Inside a robot's fixed head, one part joins the face display, the front bezel and the rear cover to the neck. The head weighs 2 kg, and people may push its face with up to 117 N.

Datum: the middle of the face, which is tipped up 16°. "Deep" is square to the face, "up" is along it.
- Bezel bosses end 17 mm deep, at ±113 mm sideways, 40 mm down and 36 mm up, for 2.9 mm screws.
- Display bosses end 17 mm deep, at ±90 mm sideways, 35 mm up and down, M3. Its lead leaves from the middle.
- Neck: a level face 63 mm below the datum. M4 screws rise through it 95.5 mm behind the datum, ±32 mm sideways, and 122 mm behind, ±24 mm.
- A 20 mm grommet for the lead, 118 mm behind, in the middle.
- Rear cover: two snap arms, 10 mm high, hook outward 156 mm deep, 30 mm either side, 20 mm up.
- 300 a year.

All these faces are flat and follow one another from front to back, so a single strip can join them: 3 mm 5052 aluminium, laser-cut and bent into a channel 90 mm wide. This alloy is light and bends well at a 3 mm inside radius.

The front wall lies on the bosses at 17 mm deep and widens to 240 × 92 mm to reach the bezel's. A 150 × 50 mm window lets the display's lead through. The floor lies level on the neck, and the rear wall stands parallel to the face. Its 60 × 14 mm slot gives the snap arms an edge at 156 mm.

The neck's screws come from below into a closed head, so the floor carries four M4 clinch nuts. A push of 117 N, 63 mm above it, bends it with 7,400 N·mm. Across the nut holes that is 62 MPa, about a third of the alloy's yield.

The part in OpenSCAD (millimetres):

```openscad
// Display carrier, drawn in its place on the robot: x runs to the rear, z up from the ground, and the datum, the middle of the face, is at (-94, 0, 1414).

$fn = 96;
eps = 0.01;

WALL = 3;
HEAD_X = -94;
HEAD_Z = 1414;
HEAD_TILT = 16;
HEAD_FLOOR = 1348;
CARRIER_DEEP = 17;
CARRIER_SCREWS = [for (y = [-113, 113], h = [-40, 36]) [y, h]];
CATCH_DEEP = 156;
CATCH_HALF = 30;
CATCH_H = 20;
NECK_SCREWS = [[28, -24], [28, 24]];
NECK_LEAD = [24, 0];
NECK_GROMMET = 20;
CLINCH_M4 = 5.4;
CARRIER_T = 3;
CARRIER_WIDTH = 90;
DISPLAY_SCREWS = [for (y = [-90, 90], h = [-35, 35]) [y, h]];
NECK_FACE = -6;
NECK_T = 15;
NECK_EAR_Y = 32;

NECK_TOP = HEAD_FLOOR + WALL;
NECK_EARS = [for (y = [-NECK_EAR_Y, NECK_EAR_Y]) [NECK_FACE + NECK_T / 2, y]];

back = CATCH_DEEP + CARRIER_T;
bend = 2 * CARRIER_T;  // outer bend radius; the inner one is the sheet's thickness

// the datum: its x is sideways, its y up along the face, its z deep
module head() {
    translate([HEAD_X, 0, HEAD_Z])
        rotate([0, HEAD_TILT, 0])
            rotate([90, 0, 90])
                children();
}

// A point at a depth behind the face and a height above the ground, as [deep, up along the face].
function spot(deep, z) =
    [deep, (z - HEAD_Z + deep * sin(HEAD_TILT)) / cos(HEAD_TILT)];

function arc(centre, r, from, to, steps = 24) =
    [for (i = [0 : steps])
        let (a = from + (to - from) * i / steps)
            centre + r * [cos(a), sin(a)]];

// A rectangle with round corners.
module pane(w, h, r) {
    offset(r = r)
        square([w - 2 * r, h - 2 * r], center = true);
}

module prism(start, end) {
    translate([0, 0, start])
        linear_extrude(end - start)
            children();
}

module holes(d, spots, start, end) {
    for (p = spots)
        translate([p[0], p[1], start - eps])
            cylinder(d = d, h = end - start + 2 * eps);
}

// The folded sheet: up behind the display, along the neck and up to the catch.
module folded() {
    front_bend = spot(CARRIER_DEEP + bend, NECK_TOP + bend);
    back_bend = spot(back - bend, NECK_TOP + bend);
    down = 270 + HEAD_TILT;

    rotate([0, -90, 0])
        linear_extrude(CARRIER_WIDTH, center = true)
            polygon(concat(
                [[CARRIER_DEEP, 40]],
                arc(front_bend, bend, 180, down),
                arc(back_bend, bend, down, 360),
                [[back, CATCH_H + 16], [CATCH_DEEP, CATCH_H + 16]],
                arc(back_bend, bend - CARRIER_T, 360, down),
                arc(front_bend, bend - CARRIER_T, down, 180),
                [[CARRIER_DEEP + CARRIER_T, 40]]
            ));
}

module carrier() {
    face_end = CARRIER_DEEP + CARRIER_T;

    difference() {
        head()
            difference() {
                union() {
                    folded();
                    prism(CARRIER_DEEP, face_end)
                        translate([0, -2])
                            pane(240, 92, 6);
                }
                prism(CARRIER_DEEP - eps, face_end + eps)
                    translate([0, 2])
                        pane(150, 50, 8);
                prism(CATCH_DEEP - eps, back + eps)
                    translate([0, CATCH_H])
                        square([2 * CATCH_HALF, 14], center = true);
                holes(3.6, concat(CARRIER_SCREWS, DISPLAY_SCREWS), CARRIER_DEEP, face_end);
            }
        holes(CLINCH_M4, concat(NECK_EARS, NECK_SCREWS), NECK_TOP, NECK_TOP + CARRIER_T);
        holes(NECK_GROMMET, [NECK_LEAD], NECK_TOP, NECK_TOP + CARRIER_T);
    }
}

carrier();
```
